An ankle drive in the shank moves the foot through a push rod, and this crank joins the two. Four a year.

Let the drive's output face be z = 0, the crank point along +y and the robot's up be +x. The output offers a 30 mm pilot, six M5 threads on a 62 mm circle and a 4 mm dowel at y = 31. The rod's ball sits 64 mm from the axis. It is 20 mm wide with an 8 mm hole, and the rod's eye round it is 26 mm across. From there the rod runs down and back, and it tilts sideways as the foot rolls.

The drive peaks at 145 N m. With the toes fully down the rod's lever shrinks to 36.5 mm, so the rod then pushes or pulls with 4 kN. It does this at every step.

The ball's bolt decides the shape. Held on one side only, it would take 4 kN at 10 mm from the crank's face, or 40 N m. An M8 thread core has about 27 mm³, which makes 1,500 MPa, more than any standard screw stands. So the crank ends in a clevis: an 8 mm plate with the M8 thread on one side of the ball and a 7 mm cheek on the other, 20 mm apart.

The web that joins them lies on the upper side only, since the rod leaves downward. It stops at y = 48, and the rod's eye reaches back to 51, so they never touch.

The hub is 76 mm across and 8 mm thick. The M5 heads sink 5.5 mm, with 2.5 mm under them. I mill it from a 7075-T6 block and cut the clevis from the end.

CAD program (CadQuery, mm):

```python
"""Right ankle crank."""

import math
import cadquery as cq

CLEAR = {2: 2.4, 2.5: 2.9, 3: 3.4, 4: 4.5, 5: 5.5, 6: 6.6, 8: 9}  # ISO 273 medium holes
SINK = {2: 4.4, 2.5: 5.2, 3: 6.2, 4: 7.6, 5: 9.5, 6: 11, 8: 14}  # counterbores
SLIP = 0.03
LEAD = 0.4
OUTPUT = (30, 62, 5, 4)  # pilot, screw circle, screw, dowel
ANKLE_CRANK = 64
CRANK_HUB = 8
CLEVIS_CHEEK = 7
ROD_SCREW = 8
ROD_BALL = (20, 20)


def belt(plane, *circles):
    """The outline of a belt that runs anticlockwise round circles (x, y, radius): a negative radius is a hollow."""
    normals = [math.degrees(math.atan2(b[1] - a[1], b[0] - a[0]) - math.acos((a[2] - b[2]) / math.dist(a[:2], b[:2])))
               for a, b in zip(circles, circles[1:] + circles[:1])]

    def on(c, angle):
        a = math.radians(angle)
        return c[0] + c[2] * math.cos(a), c[1] + c[2] * math.sin(a)

    wire = plane.moveTo(*on(circles[0], normals[-1]))
    for k, c in enumerate(circles):
        start, end, after = normals[k - 1], normals[k], circles[(k + 1) % len(circles)]
        middle = start + (end - start) % 360 / 2 if c[2] > 0 else start - (start - end) % 360 / 2
        wire = wire.threePointArc(on(c, middle), on(c, end)).lineTo(*on(after, end))
    return wire.close()


def make_left_ankle_crank():
    """A hub on the output, and a clevis for the rod's ball that is closed on its upper side. Each shank has one of each hand."""
    eye, far = (0, ANKLE_CRANK), CRANK_HUB + ROD_BALL[1]
    pilot, circle, screw, dowel_d = OUTPUT
    grip = 2.5

    hub = (
        belt(cq.Workplane("XY"), (0, 0, 38), (33, 49, -18), (*eye, 10), (-33, 49, -18))
        .extrude(CRANK_HUB)
        .faces(">Z").workplane(origin=(0, 0, 0))
        .pushPoints([(0, 0)]).hole(pilot)
        .pushPoints([(0, circle / 2)]).hole(dowel_d + SLIP)
        .pushPoints([eye]).hole(ROD_SCREW)
        .polarArray(circle / 2, 0, 360, 6).cboreHole(CLEAR[screw], SINK[screw], CRANK_HUB - grip)
    )
    # lead-in at the mouth of the pilot bore
    hub = hub.edges(cq.selectors.NearestToPointSelector((0, 0, 0))).chamfer(LEAD)

    # room for the rod's ball, between the hub and the cheek
    gap = cq.Workplane("XY", origin=(0, 48, CRANK_HUB)).box(40, 40, ROD_BALL[1], centered=(True, False, False))
    cheek = (
        belt(cq.Workplane("XY", origin=(0, 0, CRANK_HUB)), (*eye, 10), (-10, 44, 4), (-5, 43, 4))
        .extrude(far + CLEVIS_CHEEK - CRANK_HUB)
        .cut(gap)
        .faces(">Z").workplane(origin=(0, 0, 0))
        .pushPoints([eye]).hole(ROD_SCREW + 0.1)
    )
    return hub.union(cheek)


result = make_left_ankle_crank().mirror("YZ")
```
